Between the motor and the crank of a flapping toy sits one intermediate gear, turning at 3,940 rpm. Heights are measured forward from the frame's thrust pad.

- Turns on a fixed 1 mm steel pin; the underside of the pin's head is at 4.3 mm.
- Driven by a 9-tooth pinion, 8.55 mm away, with teeth up to 2.0 mm.
- Drives a 54-tooth gear, 9.45 mm away, with teeth from 2.3 to 3.8 mm. That gear's 3.2 mm hub fills the height below its teeth. The gear floats 0.2 mm either way along its axis.
- All teeth: module 0.3, 20 degrees. The driving pinion is shifted by +0.35 module, the driven gear by -0.35.
- Torque 2.7 mN m in flight, and at most 6.9 mN m at a stall, with friction ignored.
- A trace of grease; light weight matters.
- Needed: 50,000 a year.

The distances fix the teeth: 2 x 8.55 / 0.3 - 9 = 48 for the wheel, and 2 x 9.45 / 0.3 - 54 = 9 for the pinion. Moulding both in one piece of nylon (PA6) removes a joint that would have to carry 6.9 mN m. Both rows draw the same way.

The wheel is 1.2 mm thick and nominally 0.9 mm clear of the crank gear's face, which leaves room for end play and tilt. The pinion is 2.7 mm long, so it covers at least 1.4 mm of the driven teeth's 1.5 mm wherever the two gears float.

The pinion is shifted outward by 0.35 module, which reduces the undercut of nine teeth and leaves 0.53 mm of nylon between their roots and the bore. The wheel is shifted inward to match its partner. The bore is 1.1 mm, for 0.1 mm of running play.

To save weight the wheel's web is thinned to 0.7 mm and has five round windows.

The part in build123d (millimetres):

```python
"""Middle gear. Wheel and pinion in one. Z = 0 is the back of the wheel."""

import math
from build123d import *

def sin(degrees):
    return math.sin(math.radians(degrees))


def cos(degrees):
    return math.cos(math.radians(degrees))


def tan(degrees):
    return math.tan(math.radians(degrees))


def polar(radius, degrees, about=(0, 0)):
    return (about[0] + radius * cos(degrees), about[1] + radius * sin(degrees))


RUNNING = 0.1  # a cored bore on a steel pin
THIN_WALL = 0.7  # nylon mouldings
LEAD_IN, LEAD_IN_FLARE = 0.3, 0.2
SHORT_PIN = (1, 8, 2, 0.4)
MODULE, SHIFT, BACKLASH = 0.3, 0.35, 0.06
PINION_TEETH = 9
MIDDLE_TEETH = 48
CRANK_FACE = 1.5
MIDDLE_FACE = 1.2
WHEEL_GAP = 0.9  # between the two wheels' faces, of which end play and tilt can take 0.7
MIDDLE_PINION_FACE = CRANK_FACE + WHEEL_GAP + 0.3
MIDDLE_RIM_R, MIDDLE_HUB_R, MIDDLE_WINDOWS = 5.9, 1.5, (3.9, 1.5)  # windows: radius of their ring, and their own
UP = (Align.CENTER, Align.CENTER, Align.MIN)


def gear_outline(teeth):
    """Involute teeth of 20 degrees, one of them on X. Pinions are shifted out, and wheels in."""
    shift, backlash = (SHIFT, 0) if teeth == PINION_TEETH else (-SHIFT, BACKLASH)
    pitch = MODULE * teeth / 2
    base, tip, root = pitch * cos(20), pitch + MODULE * (1 + shift), pitch - MODULE * (1.25 - shift)
    involute = lambda r: math.degrees(math.tan(angle := math.acos(min(base / r, 1))) - angle)
    half = lambda r: math.degrees((MODULE * (math.pi / 2 + 2 * shift * tan(20)) - backlash) / (2 * pitch)) + involute(pitch) - involute(r)
    radii = [root + (tip - root) * k / 4 for k in range(5)]
    edges = []
    for k in range(teeth):
        middle, next_middle = 360 * k / teeth, 360 * (k + 1) / teeth
        rising, falling = ([Vector(polar(r, middle + way * half(r))) for r in radii] for way in (-1, 1))
        edges += [Edge.make_spline(rising), Edge.make_line(rising[-1], falling[-1]), Edge.make_spline(falling[::-1]), Edge.make_line(falling[0], polar(root, next_middle - half(root)))]
    return Face(Wire(edges))


def hole(at, diameter, mouth, end):
    """A cored hole along Z, with a lead-in at its mouth."""
    r, way = diameter / 2, math.copysign(LEAD_IN, end - mouth)
    with BuildPart() as pin:
        with BuildSketch(Plane.XZ):
            Polygon((0, mouth), (r + LEAD_IN_FLARE, mouth), (r, mouth + way), (r, end), (0, end), align=None)
        revolve(axis=Axis.Z)
    return Pos(at) * pin.part


with BuildPart() as gear:
    extrude(gear_outline(MIDDLE_TEETH), MIDDLE_FACE, dir=(0, 0, 1))
    with BuildSketch():
        Circle(MIDDLE_RIM_R)
        Circle(MIDDLE_HUB_R, mode=Mode.SUBTRACT)
    extrude(amount=MIDDLE_FACE - THIN_WALL, mode=Mode.SUBTRACT)
    with PolarLocations(MIDDLE_WINDOWS[0], 5):
        Cylinder(MIDDLE_WINDOWS[1], MIDDLE_FACE, align=UP, mode=Mode.SUBTRACT)
    extrude(Pos(0, 0, MIDDLE_FACE) * gear_outline(PINION_TEETH), MIDDLE_PINION_FACE, dir=(0, 0, 1))
    add(hole((0, 0), SHORT_PIN[0] + RUNNING, MIDDLE_FACE + MIDDLE_PINION_FACE, 0), mode=Mode.SUBTRACT)

result = gear.part
```
